Design the shaft of a servo motor that gives 22 Nm at peak, runs to 6,000 rpm and bears 700 N across the middle of its output end, 12,000 a year. Measured back from the mounting face, the output end is 19 k6 from −40 to 0 with an M6 centre thread; then follow a pressed ring to 5.7 mm and a 20 × 14 mm bearing to 19.7, a 4 mm balance ring, 72 mm of rotor sheets from 29 and a second balance ring, all of 25 mm bore, and a brake hub of 20 mm bore at 109 to 124 with a 6 × 6 × 14 key for 10 Nm. A 15 × 11 mm bearing at 161 to 172 is held by a 0.5 mm shim and a 15 mm circlip, and an encoder's 1:3 cone, 9 mm at its mouth, is drawn into the rear end at 176.5 by an M4 screw.

Every piece has to slide on from one end or the other, so the diameters rise from both ends to one collar of 28 mm, between 19.7 and 25 mm. The front bearing stops on its front face and the rotor's first balance ring on its back.

The front bearing carries 850 N. Bending there is 700 × 32.7 mm = 22.9 Nm, or 29 MPa on 20 mm; with 22 Nm of torque it comes to 38 MPa. 42CrMo4 has ample strength, and it grinds well.

I turn it from bar, mill the keyway 3.5 mm deep and grind the seats between centres, so that they share one axis. The rotor seat is 25.04 mm, a press fit for the sheets. Behind the hub's seat the shaft drops to 19.4 mm, so the hub touches only where it works. The circlip's groove is 14.3 mm across. The encoder's cone is bored into the end, with a 60° centre at its mouth.

The part in OpenSCAD (millimetres):

```openscad
// Shaft.

$fn = 96;
eps = 0.01;

SHAFT_END_D = 19;
SHAFT_END_L = 40;
STACK_AT = 29;
STACK_L = 72;
STACK_END = STACK_AT + STACK_L;
ROTOR_SEAT_D = 25;
ROTOR_PRESS = 0.04;
BALANCE_T = 4;
FRONT_BEARING = [20, 47, 14, 28.6];
REAR_BEARING = [15, 35, 11, 21.4];
SEAT_OVER = 0.01;  // k6 output end, k5 journals
WAVE_AT = 3.5;
WAVE_H = 2.2;
FRONT_BEARING_AT = WAVE_AT + WAVE_H;
REAR_BEARING_AT = 161;
REAR_BEARING_END = REAR_BEARING_AT + REAR_BEARING[2];
CIRCLIP_15_T = 1;  // DIN 471
CIRCLIP_15_GROOVE = 14.3;
SHIM_T = 0.5;
CIRCLIP_AT = REAR_BEARING_END + SHIM_T;
KEY_W = 6;  // DIN 6885 A
KEY_L = 14;
KEY_AT = 116.5;
KEY_DEEP = 3.5;
COLLAR_D = 28;
SHAFT_BACK = 176.5;
TAPER_D = 9;  // the encoder's 1:3 cone
TAPER_TIP = 6.5;
TAPER_L = 7.5;
BRAKE_BACK = 159;
BRAKE_L = 30;
BRAKE_GAP = 0.25;
BRAKE_FACE = BRAKE_BACK - BRAKE_L;
ARMATURE_T = 4.5;
BRAKE_SPRING_T = 0.25;
HUB_T = 5;
HUB_BOSS_L = 10;
ARMATURE_AT = BRAKE_FACE - BRAKE_GAP - ARMATURE_T;
HUB_AT = ARMATURE_AT - BRAKE_SPRING_T - HUB_T;

END_R = (SHAFT_END_D + SEAT_OVER) / 2;
FRONT_R = (FRONT_BEARING[0] + SEAT_OVER) / 2;
SEAT_R = (ROTOR_SEAT_D + ROTOR_PRESS) / 2;
REAR_R = (REAR_BEARING[0] + SEAT_OVER) / 2;
COLLAR_AT = FRONT_BEARING_AT + FRONT_BEARING[2];
COLLAR_END = STACK_AT - BALANCE_T;
SEAT_END = STACK_END + BALANCE_T + 1;
HUB_SEAT_AT = HUB_AT - HUB_BOSS_L - 1.5;  // the hub has room to slide either way
HUB_SEAT_END = HUB_AT + HUB_T + 2;

// Outlines as (r, z), from the output end to the back
SHAFT_FRONT = [
    [END_R - 0.8, -SHAFT_END_L],
    [END_R, 0.8 - SHAFT_END_L],
    [END_R, 0],
    [FRONT_R, 0.5],
    [FRONT_R, COLLAR_AT],
    [COLLAR_D / 2 - 0.5, COLLAR_AT],
    [COLLAR_D / 2, COLLAR_AT + 0.5]
];
SHAFT_REAR = [
    [COLLAR_D / 2, COLLAR_END],
    [SEAT_R, COLLAR_END],
    [SEAT_R, SEAT_END],
    [SEAT_R - 0.4, HUB_SEAT_AT],
    [FRONT_R, HUB_SEAT_AT],
    [FRONT_R, HUB_SEAT_END],
    [FRONT_R - 0.3, HUB_SEAT_END + 1],
    [FRONT_R - 0.3, REAR_BEARING_AT - 0.3],
    [FRONT_R - 0.6, REAR_BEARING_AT],
    [REAR_R, REAR_BEARING_AT],
    [REAR_R, SHAFT_BACK - 0.5],
    [REAR_R - 0.5, SHAFT_BACK]
];
CIRCLIP_GROOVE = [CIRCLIP_AT - 0.1, CIRCLIP_AT + CIRCLIP_15_T];  // the clip bears on its rear flank
CENTRE_D = 9.6;
CENTRE_DRILL = 21;
ENCODER_DRILL = 20;
TAPER_BORE = [
    [TAPER_D / 2, SHAFT_BACK],
    [TAPER_TIP / 2, SHAFT_BACK - TAPER_L],
    [TAPER_TIP / 2, SHAFT_BACK - TAPER_L - 1]
];

mouth = -SHAFT_END_L;

module turned_shaft() {
    rotate_extrude()
        polygon(concat(
            // M6
            [[0, mouth + CENTRE_DRILL],
             [3, mouth + CENTRE_DRILL],
             [3, mouth + (CENTRE_D / 2 - 3) * sqrt(3)],
             [CENTRE_D / 2, mouth]],
            SHAFT_FRONT,
            SHAFT_REAR,
            TAPER_BORE,
            // M4
            [[2, SHAFT_BACK - TAPER_L - 1],
             [2, SHAFT_BACK - ENCODER_DRILL],
             [0, SHAFT_BACK - ENCODER_DRILL]]
        ));
}

module rear_centre() {
    depth = CENTRE_D / 2 * sqrt(3);
    translate([0, 0, SHAFT_BACK - depth])
        cylinder(h = depth + eps, r1 = 0, r2 = (depth + eps) / sqrt(3));
}

module circlip_groove() {
    rotate_extrude()
        translate([CIRCLIP_15_GROOVE / 2, CIRCLIP_GROOVE[0]])
            square([(COLLAR_D - CIRCLIP_15_GROOVE) / 2, CIRCLIP_GROOVE[1] - CIRCLIP_GROOVE[0]]);
}

module keyway() {
    translate([0, FRONT_BEARING[0] / 2 - KEY_DEEP, KEY_AT])
        rotate([-90, 0, 0])
            linear_extrude(height = KEY_W)
                hull()
                    for (side = [-1, 1])
                        translate([0, side * (KEY_L - KEY_W) / 2])
                            circle(d = KEY_W);
}

difference() {
    turned_shaft();
    rear_centre();
    circlip_groove();
    keyway();
}
```
